Cables to a robot's wrist run through the middle of the forearm's roll reducer, whose hollow input shaft spins round them at up to 2,800 rpm. They must never touch it. We build 300 of these joints a year.

Measure backward from the rear face of the forearm's aluminium web. The web has a 25 mm bore, 12 mm deep, on the roll axis. The reducer's passage is 29 mm wide, and the spinning shaft lies between 9 and 105 mm behind the face. The cable bundle is 14 mm thick. Connectors measuring 9 by 13 mm are threaded through one after another, and air flows back round the cables.

The guard turns with the forearm, ±180°, while the cables twist inside it. They may press sideways on its free end with 50 N. Clean and dry, 0 to 45 °C.

A plain tube fixed in the web shields the cables over the whole shaft. I turn it from drawn 6061-T6 tube and leave the bore as drawn, since nothing fits in it.

Outside it is 26 mm, which leaves 1.5 mm to the spinning shaft all round. The 2 mm wall gives a 22 mm bore, enough for the cables, a connector and the returning air. The front 12 mm are turned to 25.08 and pressed into the web up to the shoulder. Tube and web are both aluminium, so heat and cold don't loosen the fit.

The total length is 122 mm, so the free end stands 110 mm behind the web, 5 mm beyond the shaft. There 50 N bend it by only 0.03 mm. The cables turn over that end, so I round its 2 mm wall fully, to a radius of 1 mm, and polish it. Chamfers of 0.7 mm would each leave two corners of 135°, and those at the bore would chafe the cables as they twist under 50 N. The front end has 0.5 mm chamfers to start the press fit.

The model, in FreeCAD:

```python
"""Cable tube of J4, the forearm's roll joint. z = 0 is its front end, 12 mm in front of the web's rear face, and z runs backward."""

import math
import FreeCAD as App
import Part
from FreeCAD import Vector

PRESS = 0.08
WEB_RECESS = 2


def bevelled(profile):
    """The corners (radius, height) of a profile, in which a third number is a chamfer."""
    points = []
    for k, (r, h, *chamfer_size) in enumerate(profile):
        for s, g, *_ in (profile[k - 1], profile[(k + 1) % len(profile)]) if chamfer_size else ():
            t = chamfer_size[0] / math.hypot(s - r, g - h)
            points.append((r + (s - r) * t, h + (g - h) * t))
        if not chamfer_size:
            points.append((r, h))
    return points


def half_section(profile):
    """The face of a profile whose last two corners are joined by a half circle."""
    points = [Vector(r, 0, h) for r, h in bevelled(profile)]
    outer, inner = points[-2:]
    crown = Vector((outer.x + inner.x) / 2, 0, outer.z + (outer.x - inner.x) / 2)
    lines = Part.makePolygon([inner, *points[:-1]]).Edges
    return Part.Face(Part.Wire([*lines, Part.Arc(outer, crown, inner).toShape()]))


# Measured forward from the elbow's axis, the web's rear face lies at J4_OUT[1], and the tube's free end at J4_TUBE_END
J4_OUT = (84, 162)
J4_TUBE_D, J4_TUBE_WALL, J4_TUBE_SEAT, J4_TUBE_END = 26, 2, 25, 52
J4_OUTPUT_GRIP = 14  # the screws' heads bear at grip above the tapped face


def cable_tube(d, wall, seat, seat_length, length):
    """The profile of a cable guide, whose lower end is pressed in up to its shoulder. The cables turn over its upper end, which is fully rounded and polished."""
    inner, pressed, round_start = d / 2 - wall, (seat + PRESS) / 2, length - wall / 2
    return [(inner, 0, 0.5), (pressed, 0, 0.5), (pressed, seat_length), (d / 2, seat_length), (d / 2, round_start), (inner, round_start)]


J4_TUBE = cable_tube(J4_TUBE_D, J4_TUBE_WALL, J4_TUBE_SEAT, J4_OUTPUT_GRIP - WEB_RECESS, J4_OUT[1] + J4_OUTPUT_GRIP - WEB_RECESS - J4_TUBE_END)

tube = half_section(J4_TUBE).revolve(Vector(0, 0, 0), Vector(0, 0, 1), 360)

result = tube
Part.show(result)
```
